Each fixed contact of a two-pole relay needs a rigid, conducting support on an insulating plate. Measure from the plate's front face and the centre of its slot.

1. The plate is 3 mm thick, with a slot of 4.3 x 0.88 mm through it.
2. The contact's centre lies 4.5 mm in front of the plate. The contact is a rivet with a 4 mm head and a 2 mm shank, and may face either way.
3. A 1.5 mm copper wire leaves to the rear on the slot's centreline. It is soldered on, and straight from 3.4 to 6.3 mm.
4. An arc barrier stands 3.5 mm to one side.
5. It carries 10 A at 250 V AC. The moving contact presses with up to 0.38 N.
6. The open contact gap of 0.8 mm must be adjustable after assembly.
7. Ambient is -40 to +70 C.
8. Four go into each relay: 2,000,000 a year.

At two million a year this is a flat blank from 0.8 mm brass strip, with no bend. Being symmetrical about its length, it serves both poles and both contact positions.

The front part is 5.2 mm wide, which leaves 0.6 mm beside the contact's head and clears the barrier. It narrows to a 4.2 mm tang, and the two shoulders stop it on the plate at the right depth. Behind the plate the tang's edges are sheared into lugs that hold it. The tang carries 10 / (4.2 x 0.8) = 3 A/mm².

The end is a fork, 1.6 mm wide and 2.6 mm deep. The wire lies in it with 0.05 mm each side for solder.

The gap is set by bending the front part. Brass takes that set and keeps it: the stiffness is about 3 x 110,000 x 0.22 / 4.5³ = 800 N/mm, so 0.38 N moves the contact by less than 0.001 mm.

The model, in FreeCAD:

```python
"""Contact bracket, as staked in its plate.

The contact's centre is at x = y = 0, the underside on z = 0, and +y runs to the rear:
the plate's front face is at y = 4.5, the slot's centre at z = 0.4. The link is the copper wire.
Constants in _Y count from the relay's label face; there the plate reaches from DECK_Y to SEAM_Y.
"""

import math

import FreeCAD as App
import Part
from FreeCAD import Vector

PLAY = 0.1  # of the wire in the fork, both sides together
SIDES = (1, -1)
SEAM_Y = 40.3
DECK_Y = 37.3
CORE_Y = 23.5
YOKE_HALF = 14.7
HINGE_Y = CORE_Y - YOKE_HALF
BLADE_W = 5.2
CONTACT_ARM = 24
SHANK_D = 2
BRACKET_T, TANG_W, TANG_Y, FORK_Y = 0.8, 4.2, 43.3, 40.7
LINK_D = 1.5
CONTACT_Y = HINGE_Y + CONTACT_ARM


def symmetric(half):
    """Points on the +x side, followed by their mirror images."""
    return half + [(-x, *rest) for x, *rest in reversed(half)]


BRACKET = symmetric([(BLADE_W / 2, -2.8, 1.5), (BLADE_W / 2, DECK_Y - CONTACT_Y, 0.2), (TANG_W / 2, DECK_Y - CONTACT_Y),
                     (TANG_W / 2, TANG_Y - CONTACT_Y, 0.5), ((LINK_D + PLAY) / 2, TANG_Y - CONTACT_Y, 0.4),
                     ((LINK_D + PLAY) / 2, FORK_Y - CONTACT_Y, 0.4)])  # the tang ends in a fork for the link
BRACKET_HOLES = [(0, 0, SHANK_D)]


def outline(corners):
    """A face from corners (x, y) or (x, y, radius)."""
    points = [Vector(c[0], c[1], 0) for c in corners]
    bends = []  # start, middle and end of each right-angled corner's arc
    for i, c in enumerate(corners):
        p = points[i]
        radius = c[2] if len(c) == 3 else 0
        back = (points[i - 1] - p).normalize()
        ahead = (points[(i + 1) % len(points)] - p).normalize()
        middle = p + (back + ahead) * (radius * (1 - math.sqrt(0.5)))
        bends.append((p + back * radius, middle, p + ahead * radius))
    edges = []
    for i, c in enumerate(corners):
        start, middle, end = bends[i]
        edges.append(Part.LineSegment(bends[i - 1][2], start).toShape())
        if len(c) == 3:
            edges.append(Part.Arc(start, middle, end).toShape())
    return Part.Face(Part.Wire(edges))


def blanked(corners, thickness, holes=()):
    """A flat stamping with holes (x, y, diameter)."""
    piece = outline(corners).extrude(Vector(0, 0, thickness))
    for x, y, d in holes:
        piece = piece.cut(Part.makeCylinder(d / 2, thickness + 2, Vector(x, y, -1)))
    return piece


x, y = TANG_W / 2, SEAM_Y - CONTACT_Y
bracket = blanked(BRACKET, BRACKET_T, BRACKET_HOLES)
for s in SIDES:  # the tang's edges are sheared down into lugs behind the plate
    lug = Part.makeBox(0.5, 0.8, BRACKET_T, Vector(s * (x + 0.25) - 0.25, y, 0))
    bracket = bracket.fuse(lug).removeSplitter()
    bracket = bracket.cut(Part.makeBox(0.4, TANG_Y - SEAM_Y, BRACKET_T, Vector(s * x - 0.2, y + 0.8, 0)))

result = bracket.removeSplitter()
Part.show(result)
```
